- Stiffens a lift beam from below, so the loaded beam doesn't bend its guide posts over.
- The beam is a steel plate, 210 wide and 25 thick; its underside is the datum, z = 0. Two cylinders push it up at x = ±400 mm. Two posts are bolted to it at x = ±545 and may tilt at most 1.9 mrad.
- Load: up to 24.5 kN from a cradle that lies on top of the beam, at worst all on the middle.
- For strength also: empty at the top stop, each cylinder pushes with 23.6 kN and each post holds down.
- Under the beam, 15 mm thick feet begin at x = ±350.
- With the beam down, a deck's top is at z = -18 and cables cross at z = -169. The beam rises 100 mm. The deck is 5 mm thick and may have a slot up to 30 mm wide, which should never be left empty.
- 80 a year.

Alone, the 25 mm plate would turn 17 mrad at the cylinders under 24.5 kN, nine times what the posts allow. Depth is what helps, and the only room is downward, through the deck.

So I set a 15 mm S355 plate on edge under the middle, 140 mm deep and 600 long. It clears the cables by 29 mm, and at full lift its lower edge is still 22 mm below the deck's top, so it never leaves the slot. The joined section has 13.9 million mm⁴, fifty times the plate's. At the middle 4.9 kN m gives 45 MPa, and the ends turn by an estimated 0.9 mrad.

Toward the feet only a 15 mm deep strip runs on, to x = ±350, where it is welded to them. The top stop bends it hardest: 23.6 kN × 145 mm = 3.4 kN m gives about 250 MPa at x = ±325, under the 355 MPa yield. A 25 mm radius leads into it, because a sharp corner there would start a crack.

The model, in FreeCAD:

```python
"""Keel web."""

import FreeCAD as App
import Part
from FreeCAD import Vector

SLAB = 15
DECK_Z = 430
STROKE = 100
FOOT_X = (350, 610)
FOOT_Z = DECK_Z + 3
BEAM_Z = FOOT_Z + SLAB
KEEL_WEB, KEEL_GAP = (600, STROKE + 40), 3  # length and depth, and the gap at each side of it in the deck
KEEL_ROOT = 25  # radius in which the web runs out toward each foot


def patch(x0, x1, y0, y1):
    """A rectangular slab, between its edges."""
    return Part.makeBox(x1 - x0, y1 - y0, SLAB, Vector(x0, y0, 0))


def corners(shape, *points):
    """The slab's upright edges at these points."""
    return [min(shape.Edges, key=lambda e: e.CenterOfMass.distanceToPoint(Vector(x, y, SLAB / 2)))
            for x, y in points]


def both_sides(point):
    return [(-point[0], point[1]), point]


def make_keel_web():
    """On edge under the beam, from foot to foot: it keeps the laden beam from bending the posts over in their bushes.
    At full lift its lower edge is still 22 below the deck's top, so it stays in its slot.
    Drawn lying flat, with y up: the beam's underside, z = 0 in the brief, is at y = 448 here."""
    length, depth = KEEL_WEB
    web = patch(-FOOT_X[0], FOOT_X[0], FOOT_Z, BEAM_Z)
    web = web.fuse(patch(-length / 2, length / 2, BEAM_Z - depth, BEAM_Z)).removeSplitter()
    web = web.makeFillet(KEEL_ROOT, corners(web, *both_sides((length / 2, FOOT_Z))))
    web = web.makeFillet(KEEL_GAP, corners(web, *both_sides((length / 2, BEAM_Z - depth))))
    return web


result = make_keel_web()
Part.show(result)
```
